Close the oil-filled gear case behind a robot's forearm and hold one end of its intermediate shaft. 300 a year.

Datum: the output gear's axis at the housing's joint face; y left, z up, depth to the rear. The joint face is bounded by a belt round five circles (y, z, radius): (0, 0, 152), (150, −112, 50), (268, −68, 45), (268, 62, 45), (134, 74, 129).

Inside turn the output gear, 259 across, to depth 38, and on the shaft at (132.5, 67.1) a wheel 197 across, from 40 to 60. The motor that drives the wheel reaches in at (207, −10): its nose, 80 across, to depth 38, and its pinion, 24 across, to depth 61. The shaft's bearing sits in an adjusting ring, 62 across, centred at (132.6, 66.8), from depth 65 to 80. It is clamped there and loaded with up to 7.5 kN.

A cable tube of 80 runs out to the rear along the datum axis; a seal 80 × 100 × 10 rides on it. A cable cap, 168 across, goes over it.

This cover is also a bearing housing, so it must be stiff and return to the same place each time. I cast it in ductile iron on one core.

The rim wall is 18 thick at the joint, and the inside clears the output gear by at least 3. The back is 12 thick and lies at depth 90. A solid boss grows inward from it to depth 65 and holds the 62 seat. Joint face and seat are milled in one set-up, which keeps the shaft square. Two small threads beside the seat clamp the ring.

Two 8 mm pins at (−141, 0) and (301, 0), as far apart as the face allows, line the cover up. One is a diamond pin, so the hole pitch needn't be exact. Ten M6 screws, sunk into the rim, pull the face down.

The back has the seal's 100 seat, three threads for the cable cap and three M20 oil plugs.

The part in CadQuery (millimetres):

```python
"""Gear cover.

x runs forward along the output gear's axis, y left, z up. The joint face lies at x = -400, so a depth d is at x = -400 - d.
"""

import math
import cadquery as cq

STOCK = 4  # machining allowance of the castings
DRAFT = 2
DOWEL = 8
CENTRE = (0, 0)


def polar(r, angle, about=CENTRE):
    return (about[0] + r * math.cos(math.radians(angle)), about[1] + r * math.sin(math.radians(angle)))


def ring(r, count, about=CENTRE, start=None):
    """Evenly spaced points; without a start they straddle the first axis."""
    return [polar(r, (180 / count if start is None else start) + 360 * k / count, about) for k in range(count)]


def outward(circles, at, by):
    """A point moved toward the nearest part of a belt round circles (u, v, radius)."""
    return polar(by, min(range(360), key=lambda a: max(r + (u - at[0]) * polar(1, a)[0] + (v - at[1]) * polar(1, a)[1] for u, v, r in circles)), at)


# Gears: module, teeth
THINNING = 0.05
MESH_PLAY = 0.04
RUN_OUT = 0.1
ECCENTRIC = 0.3
ECCENTRIC_D = 62
CLAMP_R = 36
MOTOR_PINION = (1.5, 13)
LAY_WHEEL = (1.5, 130)
LAY_PINION = (3, 14)
ROLL_GEAR = (3, 85)
LAY_WHEEL_END = 60  # depth behind the joint face
LAY_BEARING = LAY_WHEEL_END + 5


def centres(a, b):
    return a[0] * (a[1] + b[1]) / 2


def closed_up(a, b):
    return centres(a, b) - (2 * THINNING - MESH_PLAY) / (2 * math.tan(math.radians(20))) + RUN_OUT / 2


def eccentric_turn(lay_at):
    """Midway in its travel, an eccentric ring points across the line of centres."""
    return math.degrees(math.atan2(*lay_at[::-1])) + 90


def eccentric_seat(lay_at):
    return polar(-ECCENTRIC, eccentric_turn(lay_at), lay_at)


def eccentric_clamps(lay_at):
    return ring(CLAMP_R, 2, eccentric_seat(lay_at), eccentric_turn(lay_at))


GEAR_FACE = -400
ROLL_MOTOR_AT = (207, -10)
_span, _first, _second = math.hypot(*ROLL_MOTOR_AT), closed_up(MOTOR_PINION, LAY_WHEEL), closed_up(LAY_PINION, ROLL_GEAR)
ROLL_LAY_AT = polar(_second, math.degrees(math.atan2(*ROLL_MOTOR_AT[::-1]) + math.acos((_span**2 + _second**2 - _first**2) / (2 * _span * _second))))
ROLL_LAY_SEAT = eccentric_seat(ROLL_LAY_AT)
GEAR_CASE = [(0, 0, 152), (150, -112, 50), (268, -68, 45), (268, 62, 45), (134, 74, 129)]
GEAR_COVER_SCREWS = [*(polar(142, a) for a in (120, 160, 200, 240)), (40, -145), (166, -149), (300, -83), (302, 70), (217, 159), (104, 189)]
GEAR_COVER_DOWELS = [polar(141, 180), (301, 0)]
GEAR_COVER_DEPTH, GEAR_COVER_SEAT, GEAR_COVER_PLUGS = 90, 41, [(150, -95), (240, 40), (-82, 69)]
CAP_SCREWS = ring(74, 3)
GEAR_COVER_BACK = GEAR_FACE - GEAR_COVER_DEPTH


def plane(level, at=CENTRE):
    """A workplane across x, with y and z as its axes."""
    return cq.Workplane("YZ", origin=(level, at[0], at[1]))


def belt(circles, level):
    """The outline of a belt laid anticlockwise round circles (u, v, radius)."""
    normals = [math.degrees(math.atan2(b[1] - a[1], b[0] - a[0]) - math.acos((a[2] - b[2]) / math.dist(a[:2], b[:2]))) for a, b in zip(circles, circles[1:] + circles[:1])]
    outline = plane(level)
    for i, (c, a, b) in enumerate(zip(circles, normals[-1:] + normals[:-1], normals)):
        start, middle, end = [polar(c[2], a + share * ((b - a) % 360), c) for share in (0, 0.5, 1)]
        outline = outline.lineTo(*start) if i else outline.moveTo(*start)
        outline = outline.threePointArc(middle, end)
    return outline.close()


def spun(profile):
    """A profile of (x, radius), revolved about the x axis."""
    return cq.Workplane("XY").polyline(profile).close().revolve(360, (0, 0, 0), (1, 0, 0))


def blind_hole(d, depth, drill, deep, way):
    """A tapped or reamed hole with the deeper, pointed hole of the drill that goes first."""
    return spun([
        (0, 0),
        (0, d / 2),
        (way * depth, d / 2),
        (way * depth, drill / 2),
        (way * deep, drill / 2),
        (way * (deep + 0.182 * drill), 0),
    ])


def gear_cover_room():
    start, inner = GEAR_FACE + STOCK, [(u, v, r - 18) for u, v, r in GEAR_CASE]
    room = belt(inner, start).extrude(-(GEAR_COVER_DEPTH + STOCK - 12), taper=DRAFT).faces("<X").edges().fillet(8)
    for at, d, level in ((ROLL_LAY_SEAT, 92, LAY_BEARING - STOCK), (CENTRE, 170, GEAR_COVER_DEPTH - 20), *((at, 40, GEAR_COVER_SEAT) for at in GEAR_COVER_SCREWS)):
        room = room.cut(plane(GEAR_COVER_BACK, at).circle(d / 2).extrude(GEAR_COVER_DEPTH - level, taper=3))
    return room.union(plane(GEAR_COVER_BACK + 24).circle(88 / 2).extrude(-50, taper=DRAFT))


def gear_cover_shape():
    cover = belt(GEAR_CASE, GEAR_FACE + STOCK).extrude(-(GEAR_COVER_DEPTH + 2 * STOCK), taper=DRAFT).faces("<X").edges().fillet(20)
    for at in GEAR_COVER_SCREWS:
        sections = [belt([(*at, r), (*outward(GEAR_CASE, at, 25), r + 8)], GEAR_FACE - GEAR_COVER_SEAT - rise).val() for r, rise in ((8.5, 3), (11, 53))]
        cover = cover.cut(cq.Workplane(obj=cq.Solid.makeLoft(sections, True)))
    return cover


cover = gear_cover_shape().cut(gear_cover_room())

# joint face and back
cover = cover.intersect(plane(GEAR_COVER_BACK).rect(1000, 1000).extrude(GEAR_COVER_DEPTH))

# layshaft boss, seat and relief
boss = GEAR_FACE - LAY_BEARING
cover = cover.cut(plane(boss, ROLL_LAY_SEAT).circle(98 / 2).extrude(STOCK + 0.5))
r = ECCENTRIC_D / 2
lay_bore = spun([(0, 0), (0, r + 1), (-1, r), (-15, r), (-15, 42 / 2), (-16.5, 42 / 2), (-16.5, 0)])
cover = cover.cut(lay_bore.translate((boss, *ROLL_LAY_SEAT)))

# seal seat
seal_seat = spun([(0, 0), (0, 51), (1, 50), (10, 50), (10, 0)])
cover = cover.cut(seal_seat.translate((GEAR_COVER_BACK, 0, 0)))

# screw holes and screw seats
cover = cover.cut(plane(GEAR_FACE).pushPoints(GEAR_COVER_SCREWS).circle(6.6 / 2).extrude(-(GEAR_COVER_SEAT + 3)))
cover = cover.cut(plane(GEAR_FACE - GEAR_COVER_SEAT - 3).pushPoints(GEAR_COVER_SCREWS).circle(14 / 2).extrude(3))

# oil plugs
cover = cover.cut(plane(GEAR_COVER_BACK).pushPoints(GEAR_COVER_PLUGS).circle(20 / 2).extrude(13))

# clamp screws, dowel holes and cap screws
for hole, level, points in (
    (blind_hole(5, 10, 4.2, 11.6, -1), boss, eccentric_clamps(ROLL_LAY_AT)),
    (blind_hole(DOWEL + 0.02, 11, DOWEL - 0.25, 12, -1), GEAR_FACE, GEAR_COVER_DOWELS),
    (blind_hole(6, 12, 5, 14, 1), GEAR_COVER_BACK, CAP_SCREWS),
):
    for at in points:
        cover = cover.cut(hole.translate((level, *at)))

result = cover
```
